Design the end piece that carries motor and gear ring on a solar wing drive. Two per satellite, ten a year.

Datum is the drive case's end face; distances run toward the motor. The case is 110 mm outside with an 80.04 mm bore, and has six M5 threads on a 95 mm circle.

The gear ring is 70 mm across and 7.5 mm thick. Its front face must lie at 0.3 mm. Twelve M3 screws pass through it on a 62 mm circle.

The motor has a NEMA 23 flange: 38.1 mm pilot, four holes on a 47.14 mm square. A shoulder on its shaft stands 7.5 mm in front of the flange and carries the gear's 12.2 mm long input hub, whose front is flush with the ring's front.

Input, ring and case must run true to each other. Peak torque is 36 N m. It works in vacuum.

The gear wants its input, ring and output on one axis, so this is a turned part in 6061-T6 with all three registers cut in one chucking: a 79.98 mm spigot for the case, a 70.02 mm seat for the ring and a 38.16 mm pilot bore for the motor.

The motor's position follows from the chain: 7.5 + 12.2 + 0.3 = 20 mm. So the flange is 20 mm thick and 110 mm across, flush with the case. The seat's floor lies 7.8 mm in. Behind it a 52 mm recess gives the input hub room.

Six 5.5 mm holes take the case's screws, and twelve M3 threads hold the ring. At 36 N m each M3 place carries 36 / 0.031 / 12 = 97 N.

The four M4 motor threads are blind, and their drill points stop short of the ring's seat.

The part in CadQuery (millimetres):

```python
"""Motor mount. The case's end face lies at z = -172, and the motor toward -z."""

import cadquery as cq

CASE_PCR = 47.5
CASE_Z = (-5, -172)
GEAR_Z = -172.3
MOTOR_Z = -192
GEAR_W = 7.5
GEAR_PCR = 31
NEMA_HOLES = 47.14
EDGE = 0.5
MOTOR_MOUNT = [(19.08, -192), (55, -192), (55, -172), (39.99, -172), (39.99, -169), (35.01, -169), (35.01, -179.8), (26, -179.8), (26, -186), (19.08, -186)]
PITCH = {3: 0.5, 4: 0.7, 5: 0.8, 6: 1, 8: 1.25}
CLEAR = {3: 3.4, 4: 4.5, 5: 5.5, 6: 6.6, 8: 9}


def make_motor_mount():
    motor_face = cq.Workplane("XY", origin=(0, 0, MOTOR_Z))
    return (
        cq.Workplane("XZ")
        .polyline(MOTOR_MOUNT)
        .close()
        .revolve(360, (0, 0, 0), (0, 1, 0))
        .faces("<Z or >Z")
        .edges()
        .chamfer(EDGE)
        .copyWorkplane(motor_face)
        .polarArray(CASE_PCR, 30, 360, 6)
        .circle(CLEAR[5] / 2)
        .cutBlind(CASE_Z[1] - MOTOR_Z)
        .copyWorkplane(motor_face)
        .polarArray(GEAR_PCR, 0, 360, 12)
        .circle(3 / 2)
        .cutBlind(GEAR_Z - GEAR_W - MOTOR_Z)
        .copyWorkplane(motor_face)
        .rarray(NEMA_HOLES, NEMA_HOLES, 2, 2)
        .circle(4 / 2)
        .cutBlind(7.5)
        .copyWorkplane(motor_face)
        .rarray(NEMA_HOLES, NEMA_HOLES, 2, 2)
        .circle((4 - PITCH[4]) / 2)
        .cutBlind(7.5 + 3 * PITCH[4])
    )


result = make_motor_mount()
```
